- Bearing pad between a log splitter's moving carriage and the underside of its beam.
- Datum: the beam's underside and middle plane.
- Beam: painted steel, 80 mm wide, lower corners rounded at 8 mm, with a weld seam along the middle of its underside.
- Keeper plate that carries the pad: 80 mm long, 86 mm wide, its top 4 mm below the beam.
- Carriage cheeks: inner faces 43 mm either side of the middle.
- The space beside the beam, above the pad, is free.
- Load: 30 kN upward at a stall, sliding 370 mm at about 25 mm/s. Greased; rain and sawdust.
- Must stay on the keeper without screws.
- 30,000 a year.

Acetal slides well on paint with grease, and it can be injection-moulded with everything that holds it in place.

The pad is a shallow tray that cups the beam's two lower corners, where the side walls stand behind the skin. A relief 28 mm wide clears the weld seam. Two strips remain, each bearing on about 18 mm of flat inside the beam's rounded corner and backed by the keeper over 80 mm, so 30 kN gives about 10 MPa.

Under the strips the pad is 3.9 mm thick, which leaves 0.1 mm for the paint. At the sides it has 0.5 mm of play and rises 7 mm up the beam, guiding the carriage sideways as well.

A lip at each end hooks 3 mm down over the keeper, so the sliding force goes into the plate's ends and no screw is needed. Slots in the back core out the thick corners, to keep the walls even and prevent sink marks.

The model, in CadQuery:

```python
"""Lower slider. The origin lies in the beam's middle plane, 77 mm above its underside; z points up."""

import cadquery as cq

BEAM_W = 80
BEAM_LOW = -77
BEAM_R = 8
SIDE = BEAM_W / 2
CHEEK_Y = 43
KEEPER_Z = -89
KEEPER_L = 80
KEEPER_T = 16
SLIDE_PLAY, SLIDE_GAP, SLIDER_H, SLIDER_WEB, SLIDER_RELIEF, SLIDER_LIP = 0.5, 0.1, 11, 2.5, 28, 4
DRAFT = 1


def channel(width, low, r):
    """A cutter along X, open at the top, with rounded lower corners."""
    return (
        cq.Workplane("XY", origin=(0, 0, low))
        .box(2 * length, width, 2 * SLIDER_H, centered=(True, True, False))
        .edges("|X and <Z")
        .fillet(r)
    )


length = KEEPER_L
back = KEEPER_Z + KEEPER_T / 2

seat, width = (0, 0, back), 2 * CHEEK_Y - 0.6
pad = (
    cq.Workplane("XY", origin=seat)
    .rect(length + 2 * SLIDER_LIP + 1, width)
    .extrude(SLIDER_H, taper=DRAFT)
)

# Running surface for the beam, and the relief in its middle
beam_low = BEAM_LOW - SLIDE_PLAY + (SLIDE_PLAY - SLIDE_GAP)
pad = pad.cut(channel(2 * (SIDE + SLIDE_PLAY), beam_low, BEAM_R + SLIDE_PLAY))
pad = pad.cut(channel(SLIDER_RELIEF, back + SLIDER_WEB, 0.8))

# Slots in the back
slot_r = 2.4 / 2
slot_x = (length + 5) / 2 - slot_r
slot = (
    cq.Workplane("XY", origin=seat)
    .moveTo(-slot_x, -slot_r)
    .lineTo(slot_x, -slot_r)
    .threePointArc((slot_x + slot_r, 0), (slot_x, slot_r))
    .lineTo(-slot_x, slot_r)
    .threePointArc((-slot_x - slot_r, 0), (-slot_x, -slot_r))
    .close()
    .extrude(3, taper=DRAFT)
)
for y in (-(width - 6) / 2, (width - 6) / 2):
    pad = pad.cut(slot.translate((0, y, 0)))

# End lips, narrowing downwards
lips = (
    cq.Workplane("XY")
    .rarray(length + SLIDER_LIP + 1, 1, 2, 1)
    .rect(SLIDER_LIP, width - 12)
    .extrude(3, taper=DRAFT)
    .mirror("XY")
    .translate(seat)
)

result = pad.union(lips)
```
